Each of a gangway's twelve rollers turns on a 25 × 47 × 16 mm ball bearing, clamped against a flat face of 6061-T6 aluminium by a 25 mm pin and an M12 screw with about 30 kN. The screw stands 2 mm off the pin's axis, so that turning the pin sets the roller. At four of the twelve that face is only 20 mm wide. The roller's plastic tyre has a 4 mm thick inward lip with a 41 mm bore, which lies between bearing and face and must clear that face by 1 mm. Something has to carry the clamping force from the bearing's inner ring to the face without touching the lip. It is exposed to sea water, and 120 are needed a year.

The lip's 4 mm and its 1 mm of clearance set the length at 5 mm. What is left to choose is how much metal stands round the pin.

The ring is 32 mm outside and 25.1 mm inside. That leaves 4.5 mm to the lip all round and slides freely over the pin. The corners are broken by only 0.2 mm, because a larger chamfer would eat into a narrow bearing face. About 274 mm² remain, so 30 kN presses with 110 MPa, and with about 143 MPa at the edge nearest the off-centre screw, which 316 stands without yielding. On the 20 mm wide faces only about 135 mm² bear, or 220 MPa, and about 260 MPa at that edge. The aluminium may yield at 240 MPa, so 30 kN is too much there: those four screws must be tightened to 25 kN at most, which leaves 220 MPa at the edge. Annealed 316 would yield under that too, at about 205 MPa, so the ring must be made from cold-drawn bar with a proof stress of at least 350 MPa.

It is turned and parted off from bar in one chucking, so that both faces come out parallel and the bearing sits square. Stainless steel needs no coating that the clamping would crush; it is only passivated.

CAD program (CadQuery, mm):

```python
"""Roller spacer."""

import cadquery as cq

ROLLER_SEAT_Z = 5
ROLLER_BORE = 25
PIN_HEAD_D = 32
ROLLER_SPACER, ROLLER_SPACER_EDGE = (ROLLER_BORE + 0.1, PIN_HEAD_D), 0.2

inner, outer = ROLLER_SPACER

result = (
    cq.Workplane("XY")
    .circle(outer / 2)
    .circle(inner / 2)
    .extrude(ROLLER_SEAT_Z)
    .faces("<Z or >Z")
    .edges()
    .chamfer(ROLLER_SPACER_EDGE)
)
```
